Nine parallel rollers in a grill are driven by one chain. We want a single sprocket for all of them, and for the motor's hub and the idler's hub as well: eleven per grill, 33,000 a year.

The chain is 04C: 6.35 mm pitch, 3.3 mm rollers, 3.1 mm between inner plates. The sprocket sits on a 25 mm diameter, either a stainless tube with a 0.8 mm wall or a stainless hub, and must be joined to it for good. The roller axes are 39 mm apart, with all sprockets in one plane. The chain passes straight over the middle ones.

Every roller turns at the motor's 5 rpm. The motor gives at most 1.2 N·m. The rollers float 0.8 mm endwise, and the chain has to follow that. The tubes reach 250 °C, and some fat may get in.

The sprocket must fit over a 25 mm tube and still miss its neighbour 39 mm away, which settles the tooth count. Seventeen teeth give a pitch diameter of 34.6 mm and tips 37.4 mm across, so neighbours clear by 1.6 mm. Eighteen would be about 39.4 mm across and collide. Sixteen would leave only 2 mm between tooth root and bore; seventeen leave 3 mm.

I use stainless 304, which welds to the stainless tube and hub and resists heat and fat. At 2 mm thick it leaves 1.1 mm of side play between the chain's plates, more than the rollers' float. The full motor torque pulls the chain with only 1,200 / 17.3 = 69 N.

At 33,000 a year the part is pierced and blanked in one stroke of a compound die, then tumbled. The teeth have a round seat between straight flanks at 30° and tip corners of 0.6 mm radius. The bore is 25.1 mm, so it slides on for welding.

CAD program (FreeCAD, mm):

```python
"""Sprocket."""

import FreeCAD as App
import Part
from FreeCAD import Vector
from math import cos, hypot, pi, radians, sin

ROLLER_D = 25
LINK = 6.35
CHAIN_ROLLER = 3.3
TEETH = 17
SPROCKET_T = 2
SPROCKET_BORE = ROLLER_D + 0.1
PITCH_R = LINK / 2 / sin(pi / TEETH)
SEAT_R = CHAIN_ROLLER / 2 + 0.07
TIP_R = 0.6


def sprocket_corners():
    """x and y of each corner: a roller's seat between flanks at 30 degrees, and the two tip corners beside it."""
    root = PITCH_R - 2 * SEAT_R
    flank = 5.4
    tip = (root + flank * cos(radians(30)), flank / 2)
    gap = [(tip[0], -tip[1]), (root, 0), tip]
    turns = [2 * pi * k / TEETH for k in range(TEETH)]
    return [(x * cos(a) - y * sin(a), x * sin(a) + y * cos(a)) for a in turns for x, y in gap]


def axis_distance(edge):
    """Distance of an edge's centre from the sprocket's axis."""
    center = edge.CenterOfMass
    return hypot(center.x, center.y)


def upright_edges(shape):
    """Edges that run along Z."""
    return [e for e in shape.Edges if abs(e.tangentAt(e.FirstParameter).z) > 0.999]


points = [Vector(x, y, 0) for x, y in sprocket_corners()]
outline = Part.makePolygon(points + points[:1])
body = Part.Face(outline).extrude(Vector(0, 0, SPROCKET_T))

# roller seats
seats = [e for e in upright_edges(body) if axis_distance(e) < PITCH_R - SEAT_R]
body = body.makeFillet(SEAT_R, seats)

# tooth tips
tips = [e for e in upright_edges(body) if axis_distance(e) > PITCH_R]
body = body.makeFillet(TIP_R, tips)

bore = Part.makeCylinder(SPROCKET_BORE / 2, SPROCKET_T + 2, Vector(0, 0, -1))
result = body.cut(bore)
Part.show(result)
```
